Above a mower's blade disc hangs the cup that holds its motor. This hood moves with the cup and keeps flung clippings off the mechanism.

Datum: the disc's axis and the cup's underside (z = 0); x points to the tail.

- Cup: three M4 screw heads, 7.6 mm across, at radius 16 (0, 120, 240 degrees); three blind holes for 2.9 mm screws at radius 27.6 (60, 180, 300 degrees).
- Hub: neck 16 mm across below z = -3.5, flange 45 mm across below z = -10.5. Clippings must not get to the shaft.
- Disc: 186 mm across, top of its rim at z = -19.5; three bosses at radius 83 rise to z = -17.5. Blades sweep 220 mm below z = -26.9, at 3,000 rpm.
- Ahead of x = -95 the battery drops out. A hatch reaches back to x = -86; at the highest setting its underside is at z = -9.1.
- Castors sweep to 128 mm from the axis.
- A screwdriver must reach screws above (-33, ±104).
- 30,000 a year.

Wet grass sticks and stones fly, so I choose PP: tough, slippery and cheap to mould as one open shell.

- The top is flat out to radius 45 and lies against the cup; it then slopes down to z = -11.5. That passes 2.4 mm under the hatch at the highest setting and leaves 5.5 mm over the disc's rim and 3.5 mm over its bosses.
- The outer edge turns down to z = -21 at radius 118. It covers the 110 mm blade circle and stays 10 mm clear of the castors.
- The front is cut off at x = -94. Grass enters upright there, and the battery comes out past it.
- A collar 8.5 mm deep surrounds the hub's neck with about 1.3 mm of play and ends 2 mm above its flange. Clippings have to turn two corners to reach the shaft.
- Three 8 mm holes fit over the motor's screw heads and locate the hood; three small screws hold it, in blind holes, so it comes off without opening a seal.
- Two 7 mm holes let the screwdriver through.

The part in build123d (millimetres):

```python
"""Disc guard. A hood over the main disc, open at the front for the grass and the battery; its collar makes a labyrinth round the hub. Here z = 0 is the ground at 35 mm cutting height; the cup's underside is at z = 62.5."""

from math import cos, radians, sin, tan
from build123d import *

WALL = 2.5
DRAFT = 1.0
FINE_DRAFT = 0.6
SIDES = (-1, 1)
SMALL_CLEAR = 3.2


def both(*points):
    """Each (x, y) on the left and on the right side."""
    return [(x, side * y) for x, y in points for side in SIDES]


def round_about(radius, angles, centre=(0, 0)):
    return [(centre[0] + radius * cos(radians(a)), centre[1] + radius * sin(radians(a))) for a in angles]


TOWERS = both((-86, 120), (92, 104), (244, 93))
CUTTER_X = 125
THIRDS = (0, 120, 240)
MOTOR_SCREWS = round_about(16, THIRDS)
GUARD_BOSSES = round_about(27.6, (60, 180, 300))
MOTOR_Z = 65.5
SKID_R = 95


def outline(*corners):
    """A flat face through corners (x, y) or (x, y, radius)."""
    with BuildSketch() as sketch:
        Polygon(*[c[:2] for c in corners], align=None)
        for c in corners:
            if len(c) > 2:
                fillet(sketch.vertices().sort_by_distance((*c[:2], 0))[0], c[2])
    face = sketch.face()
    return face if face.normal_at().Z > 0 else -face


def revolved(*profile):
    """The solid of revolution about z of a profile (r, z) or (r, z, radius)."""
    return Solid.revolve(Plane.XZ.location * outline(*profile), 360, Axis.Z)


def turn(*profile, at=((0, 0),), mode=Mode.ADD, on=Plane.XY):
    solid = revolved(*profile)
    add([on.location * Pos(x, y) * solid for x, y in at], mode=mode)


def bosses(at, d, root, tip, draft=FINE_DRAFT, mode=Mode.ADD, on=Plane.XY):
    """Round bosses that are d across at their tip."""
    turn((0, root), (d / 2 + abs(tip - root) * tan(radians(draft)), root), (d / 2, tip), (0, tip), at=at, mode=mode, on=on)


def holes(at, d, mouth, floor, draft=0.0, on=Plane.XY):
    """Round holes that are d across at their floor."""
    bosses(at, d, mouth, floor, draft, Mode.SUBTRACT, on)


CUP_FOOT_Z = MOTOR_Z - 3
HOOD_PROFILE = [(45, CUP_FOOT_Z), (66, CUP_FOOT_Z - 11.5), (115.5, CUP_FOOT_Z - 11.5, 6), (118, CUP_FOOT_Z - 21)]

top = CUP_FOOT_Z
with BuildPart() as guard:
    turn((9.2, top), *HOOD_PROFILE, (115.6, top - 21), (113.5, top - 14, 3.5), (65.4, top - 14), (44.4, top - WALL), (11.4, top - WALL), (11.2, top - 8.5), (9.4, top - 8.5))
    split(bisect_by=Plane((1 - SKID_R, 0, top - 11.5), z_dir=(1, 0, 0.03)))
    holes(MOTOR_SCREWS, 8, top + 1, top - 4)  # the motor screws' heads locate it
    holes(GUARD_BOSSES, SMALL_CLEAR, top + 1, top - 4)
    holes([(x - CUTTER_X, y) for x, y in TOWERS[2:4]], 7, top - 17, top - 11, DRAFT)  # for the driver of the cover's screws

result = guard.part
```
